Job: carry the sliding friction wheel of a snow blower's drive and pass its torque to a pinion.

Positions are along the shaft from the machine's centre, positive to the left.
- Bearings: two ball bearings with 20 mm bores, at 128 to 140 on each side. The right one needs a shoulder to locate against; the left one bears on the pinion's end.
- Pinion: 98 to 128, bored 20.1 mm, with a 6 mm cross pin at 120. Its teeth, 36 mm in pitch diameter, lie at 98 to 112.
- Friction wheel: its hub has a hexagonal bore, 22.4 mm across flats. Its rubber ring works up to 56 mm right and 26 mm left of the centre, and it slides while it drives.
- Loads: the wheel is pressed sideways with up to 310 N and delivers 14 N·m.
- Ends: no further out than 144.

The drive sits in a closed but unheated frame. We build 3,000 machines a year, with one shaft each.

A hexagon lets the wheel slide anywhere along the shaft while it drives, without a long keyway. Drawn hexagon bar comes ready made, so only the ends need turning. I choose C45, 22 mm across flats, which gives the hub 0.4 mm of play to slide freely. Bare, the hexagon would rust in the unheated frame's damp and hinder the hub. So it gets a thin film of grease at assembly, and I ask for the same in the owner's manual before each winter. The grease must be kept off the rubber ring and the disc that drives it, or the drive slips.

The hexagon runs from −128 to +98. Its right end is the shoulder for the right bearing, and its left end locates the pinion. Beyond it the shaft is turned and ground to 20 mm: 13 mm long on the right for the bearing, 43 mm on the left for pinion and bearing. A 6 mm hole at 120 takes the pinion's pin. The shaft is 282 mm long and ends 1 mm outside each bearing.

Bending is mild. The pinion's teeth push with 14 N·m / 18 mm = 780 N, 29 mm from the left bearing's middle. That bends the 20 mm end with at most 23 N·m. The wheel is pressed with 310 N and dragged with 14 N·m / 65 mm = 215 N, together 377 N, which adds up to 6.5 N·m there. On the end's 785 mm³ this makes 38 MPa. The pin's hole leaves only 385 mm³, but there the bending has fallen to 14.2 N·m: 37 MPa, and about twice that at the hole's edge. The hexagon bends most, with up to 38 N·m under the wheel, which makes 34 MPa on its 1,109 mm³. C45 bears some 200 MPa of such bending without end. The size follows from the bearings and hub, not from strength.

The model, in OpenSCAD:

```openscad
// Hex shaft.

$fn = 96;

SHAFT = 20;
PIN = 6;
FRAME_HALF = 128;
HEX_AF = 22;
PINION_L = 30;

HEX_END = FRAME_HALF + 13;
HEX_TOP = FRAME_HALF - PINION_L;
PINION_PIN = PINION_L - 8;

module shaft() {
    cylinder(h = 2 * HEX_END, d = SHAFT, center = true);
}

module pin_hole() {
    translate([0, 0, HEX_TOP + PINION_PIN])
        rotate([0, 90, 0])
            cylinder(h = 2 * SHAFT, d = PIN, center = true);
}

// thinly greased at assembly, against rust
module hexagon() {
    translate([0, 0, -FRAME_HALF])
        cylinder(h = FRAME_HALF + HEX_TOP, d = HEX_AF / cos(30), $fn = 6);
}

union() {
    difference() {
        shaft();
        pin_hole();
    }
    hexagon();
}
```
